Weed and twigs must be kept out of a survey boat's propeller intake. The guard is a cage of eight identical bars under each of two thrusters. Design the bar: 1,600 a year.

Datum: the shaft's axis, with distances forward from the front face of the cage's rear hoop.
- The hoop has a centreline radius of 62.6. Each bar ends against its front face.
- The hoop sits round the mouth of the propeller's duct, whose front edge lies at 8 forward and has a radius of 60.6.
- All eight bars meet on the rear face of a disc, radius 18, at 223 forward.
- The bars are 22 to 23 degrees apart round the axis.
- Inside the cage, the motor housing is 70 mm across up to 154 forward, then tapers to a nose that ends at 204.
- Stay within a radius of 66.

A mat of weed can be sucked on with the propeller's full 100 N, so 12.5 N on each bar. Fresh and salt water. Weed should slide off, not hang on.

One plain shape, 1,600 times a year, suits a wire former: one bend, then cut to length, no other work. The cut comes last, because a 2 mm tail is too short to hold during bending. Stainless 316 can be welded to hoop and disc and then passivated.

The bar is 3 mm wire. From the hoop it runs straight for 182 mm, closing on the axis by 3 degrees, then turns inward through 87 degrees on a 42 mm radius. The large bend leaves no corner for weed to catch on, and the front passes about 16 mm ahead of the nose. Over the duct's front edge, the inside of the bar is at 62.6 − 8 × tan 3° − 1.5 = 60.68 mm. It clears by less than 0.1 mm and may touch; the wire then springs a little and rests on the duct.

A straight tail of 2 mm ends 9 mm from the axis. That puts the last 9 mm of wire over the disc, within 0.6 mm of it, for welding. With a tail 1.5 mm longer, neighbouring bars would touch.

With 12.5 N spread over the straight run and its ends taken as free to turn, the stress is 12.5 × 182 / 8 / 2.65 = 107 MPa. At the hoop, the gaps between bars are about 22 mm.

The part in FreeCAD (millimetres):

```python
"""Guard wire. One bar of the weed guard, lying under the axis.

The shaft's axis is x, which points aft; z points up. The hoop's front face is at x = -84.
"""

import math
import FreeCAD as App
import Part
from FreeCAD import Vector

DUCT_X = -92
DUCT_LIP = (60.9, 11)
WIRE_D, HOOP_R = 3, 62.6
WIRE_RUN, WIRE_RISE, WIRE_BEND_R, WIRE_TAIL = 182, 3, 42, 2
HOOP_X = DUCT_X + DUCT_LIP[1] - WIRE_D / 2

rise = math.radians(WIRE_RISE)
start = Vector(HOOP_X - WIRE_D / 2, 0, -HOOP_R)
direction = Vector(-math.cos(rise), 0, math.sin(rise))
run_end = start + direction * WIRE_RUN
bend_centre = run_end + Vector(math.sin(rise), 0, math.cos(rise)) * WIRE_BEND_R
bend_axis = Vector(0, 1, 0)
bend_angle = 90 - WIRE_RISE

section = Part.Face(Part.Wire(Part.makeCircle(WIRE_D / 2, start, direction)))
run = section.extrude(direction * WIRE_RUN)

section = section.translated(direction * WIRE_RUN)
bend = section.revolve(bend_centre, bend_axis, bend_angle)

section = section.rotated(bend_centre, bend_axis, bend_angle)
tail = section.extrude(Vector(0, 0, WIRE_TAIL))

wire = run.multiFuse([bend, tail]).removeSplitter()

result = wire
Part.show(result)
```
